Three inductive sensors tell a PCR instrument's controller where its lift and its swinging tray are. One part has to hold all three. Heights are from the top of the machine's bed; x and y are from the lift's axis, in mm.
- Sensors: M8 x 1, threaded over their full 50 mm, 15 g each, held by 4 mm thick nuts. They sense at up to 2 mm and are set to 1 mm.
- All lie at y = -60 and point towards +x.
- Two face the lift's edge at x = -92, at heights 40.5 and 84. The third faces the tray's edge at x = -63.5, at height 141.
- The bed has M4 threads at (-88, -69) and (-88, -51), and ends at x = -106.
- The lift moves above height 39, at x > -92 or y > -35. Beneath the third sensor it rises no higher than 94.
- Dry indoor air; no load but the sensors and their cables.
- Quantity: 500 a year.

Two targets lie 28.5 mm nearer than the third, but the sensors are threaded over their whole length. One flat upright wall can therefore hold all three, each pushed through as far as it needs.

That makes the part a simple angle, laser cut and folded once from galvanised sheet, with no tooling to pay for at 500 a year. The wall's inner face is at x = -102. This leaves 10 mm to the lift, enough for a 4 mm nut. The foot turns inwards, because the bed ends only 2 mm behind the wall.

The wall is 153 mm high and 34 mm wide. I use 2 mm sheet: 1.5 mm would bend (2 / 1.5)³ = 2.4 times as far under a tug on a cable, and the sensors have only 1 mm in hand. The 8.4 mm holes clear the M8 threads, and each gap is set with the nuts. Two 4.5 mm holes in the foot take the bed's screws.

The model, in build123d:

```python
"""Sensor bracket."""

from math import radians, tan
from build123d import *

SHEET = 1.5
PAN = 2
TUBE_L = 21
TUBE_D = 6
CONE_L = 11
CONE = 17
HEADROOM = 15
NEST_DEPTH = 4
NEST_Z = 222
TRAY = (170, 127)
TRAY_T = 6
ARM_Z = NEST_Z + NEST_DEPTH - 2 * TRAY_T
SLAB = 10
BED_Z = 66
STROKE = 40
SQUEEZE = 2
BLOCK_H = 14
WELL_D = 5.7
TAPER = tan(radians(CONE / 2))
TUBE_SEAT = CONE_L - (TUBE_D - WELL_D) / 2 / TAPER
STACK_T = 4
SINK = (120, 160, 40)
PLATEN_Z = NEST_Z + HEADROOM
BLOCK_Z = round(PLATEN_Z + SQUEEZE - TUBE_L + TUBE_SEAT - STROKE - BLOCK_H)
SINK_TOP = BLOCK_Z - STACK_T
SLED_T = 5
SLED_TOP = SINK_TOP - SINK[2]
CARRIAGE_TOP, CARRIAGE_HALF = SLED_TOP - SLED_T, 92
SENSOR_X = -104
SENSOR_Y = -60
SENSED = [(-CARRIAGE_HALF, CARRIAGE_TOP - SLAB + 1.5), (-CARRIAGE_HALF, CARRIAGE_TOP - SLAB / 2 + STROKE), (-TRAY[1] / 2, ARM_Z + TRAY_T / 2)]  # lift down, lift up, tray in
SENSOR_FOOT = [(SENSOR_X + 16, SENSOR_Y + y) for y in (-9, 9)]
CUT = Mode.SUBTRACT
CLEAR = {3: 3.4, 4: 4.5, 5: 5.5, 6: 6.6}


def bent(plane, points, start, end, t=SHEET, r=None):
    """A sheet whose middle runs through points, with inside radius r, from start to end along the plane's normal."""
    with BuildPart(mode=Mode.PRIVATE) as strip:
        with BuildLine(mode=Mode.PRIVATE) as middle:
            FilletPolyline(*points, radius=(r or t) + t / 2)
        with BuildSketch(plane.offset(start)):
            for side in (Side.LEFT, Side.RIGHT):
                add(Face(middle.wire().offset_2d(t / 2, side=side)))
        extrude(amount=end - start, dir=plane.z_dir)
    return strip.part


def pins(plane, points, d, depth):
    """Cutters for holes that go down from plane."""
    return [Solid.make_cylinder(d / 2, depth, Plane(plane.from_local_coords(p), z_dir=-plane.z_dir)) for p in points]


x, base = SENSOR_X + PAN / 2, BED_Z + SLAB
with BuildPart() as bracket:
    add(bent(Plane.XZ, [(x + 24, PAN / 2), (x, PAN / 2), (x, SENSED[2][1] + 12 - base)], -SENSOR_Y - 17, -SENSOR_Y + 17, PAN))
    add(pins(Plane.XY.offset(PAN), SENSOR_FOOT, CLEAR[4], PAN), mode=CUT)
    add(pins(Plane.YZ.offset(SENSOR_X + PAN), [(SENSOR_Y, z - base) for _, z in SENSED], 8.4, PAN), mode=CUT)

result = bracket.part
```
